A 24 V circuit board lies on the bare flat top of an aluminium tool body and must not short to it. With x measured from the face of the connector block behind it, the board covers x = 8.5 to 85.5 and is 16 mm wide with 2 mm corners. M2 screws and posts pass through at x = 12 and 82, y = ±5. A four-core flat cable comes up through a 3 x 6 mm slot in the board at x = 72.5. Behind the board, the motor's flat cable, 9 mm wide at its end, rises through a milled window in the body, 7 mm long and 10.5 mm wide, centred at x = 4.5. Two loose pins at x = 54.3 and 79.5, sunk 0.1 mm below the flat, have to be kept in. The cover leaves 17 mm of width. 300 a year.

A sheet of polyester film, 0.5 mm thick, insulates far beyond 24 V and is stiff enough to lie flat and keep the two loose pins down under the board. The laser cuts it straight from the drawing, holes first, so no cutting die has to be paid for.

Over the board's length it repeats the board's outline, its four 2.2 mm screw holes and the cable slot, so the screws that hold the board also hold the film.

It continues rearward to x = 0.3, beyond the board's edge, to surround the motor cable's window. There its opening is 6 x 9.5 mm, which overhangs the milled edge by 0.5 mm on every side. At that upper edge the moving cable then touches plastic instead of aluminium, and its 9 mm end still passes. The film cannot cover the window's lower edge, inside the body, so that edge must be deburred. The 16 mm width leaves 0.5 mm a side inside the cover.

CAD program (build123d, mm):

```python
"""Insulator."""

from build123d import *

M2_CLEAR = 2.2
SCREW_Y = 5  # every pair of screws in the top stands so far from the middle
MAIN_BORE = 15  # the body's bore, and so the outside diameter of the bearing in it
WINDOW_X, WINDOW_L, WINDOW_W, WINDOW_R = 4.5, 7, 10.5, 1.6  # passes the motor's flat cable with its 9 wide end
REAR_SCREW_X = 12
MOTOR_X = -24.5
MOTOR_L = 45
GEAR_X, GEAR_L = MOTOR_X + MOTOR_L, 21
GEAR_FACE = GEAR_X + GEAR_L
SUPPORT_BEARING = (10, MAIN_BORE, 4)  # 6700 ZZ
HUB_SHOULDER = 5
CAGE_X = GEAR_FACE + HUB_SHOULDER + SUPPORT_BEARING[2]
TERMINAL_Z = 22
BUSH_X = CAGE_X + TERMINAL_Z
BOARD_FRONT = 85.5
BOARD_W = 16
BOARD_R = 2
INSULATOR_T = 0.5
INSULATOR_REAR, INSULATOR_LIP = 0.3, 0.5  # the film overhangs the edge of the motor leads' window
BOARD_SCREW_X = 82
BOARD_HOLES = [(x, y) for x in (REAR_SCREW_X, BOARD_SCREW_X) for y in (-SCREW_Y, SCREW_Y)]
LEAD_SLOT_X, LEAD_SLOT_L, LEAD_SLOT_W = BUSH_X, 3, 6


def board_plan(rear):
    with BuildSketch() as plan:
        with Locations(((rear + BOARD_FRONT) / 2, 0)):
            RectangleRounded(BOARD_FRONT - rear, BOARD_W, BOARD_R)
        with Locations((LEAD_SLOT_X, 0)):
            SlotOverall(LEAD_SLOT_W, LEAD_SLOT_L, rotation=90, mode=Mode.SUBTRACT)  # the four-core flat cable comes up here
        with Locations(*BOARD_HOLES):
            Circle(M2_CLEAR / 2, mode=Mode.SUBTRACT)
    return plan.sketch


with BuildPart() as sheet:
    extrude(board_plan(INSULATOR_REAR), INSULATOR_T)
    with BuildSketch(), Locations((WINDOW_X, 0)):
        RectangleRounded(WINDOW_L - 2 * INSULATOR_LIP, WINDOW_W - 2 * INSULATOR_LIP, WINDOW_R - INSULATOR_LIP)
    extrude(amount=INSULATOR_T, mode=Mode.SUBTRACT)

result = sheet.part
```
